Wires and hoses come out of the hollow shaft of a robot joint and must be held there, so that the joint's ±180° of travel twists them inside the shaft and doesn't drag them over its edge. All seven joints of an arm need this, and 200 arms are built a year, so 1,400 pieces. The shafts' bores measure 13 to 23 mm. On the flat output face round each bore there is one M3 thread, 8.5 mm outside the bore's edge. In the tightest joint a circuit board lies 16 mm above that face. The bundles are up to 6 mm thick and pull with a few newtons.

An L of thin sheet gives the lines an upright to be tied to, and one screw holds it. It is laser cut from 1 mm stainless steel 304, bent once and tumbled, as cables rub on it. An adhesive-lined heat-shrink cap with a wall of 0.25 mm then covers the upright's cut edges, and keeps the ties from sliding off the smooth steel.

The hole lies 6.5 mm from the upright's face, which puts that face 2 mm outside the bore's edge in every joint. One bracket therefore fits all seven. The upright is 8 mm wide and 14 mm high, which with the cap leaves 1.75 mm under the lowest board. The foot is 11 mm long, enough for the head of an M3 screw clear of the bend, whose inner radius is 1 mm.

The model, in CadQuery:

```python
"""Cable bracket. The wires are tied to its upright, so that they twist inside the hollow shaft.
X runs outward from the upright's face, which stands 2 mm outside the bore's edge, and Z up from the output face."""

import cadquery as cq

CLEARANCE = {2.5: 2.9, 3: 3.4, 4: 4.5, 5: 5.5, 6: 6.6, 8: 9, 10: 11, 12: 13.5, 16: 17.5}
BRACKET, BRACKET_SHEET, BRACKET_SCREW = (11, 8, 14), 1, 6.5  # foot, width, height

foot, width, height = BRACKET
bend = 2 * BRACKET_SHEET

bracket = (
    cq.Workplane("XZ")
    .moveTo(0, height)
    .lineTo(0, bend)
    .tangentArcPoint((bend, 0), relative=False)
    .lineTo(foot, 0)
    .lineTo(foot, BRACKET_SHEET)
    .lineTo(bend, BRACKET_SHEET)
    .tangentArcPoint((BRACKET_SHEET, bend), relative=False)
    .lineTo(BRACKET_SHEET, height)
    .close()
    .extrude(width / 2, both=True)
    .copyWorkplane(cq.Workplane("XY", origin=(0, 0, BRACKET_SHEET)))
    .pushPoints([(BRACKET_SCREW, 0)])
    .hole(CLEARANCE[3], BRACKET_SHEET)
)

result = bracket
```
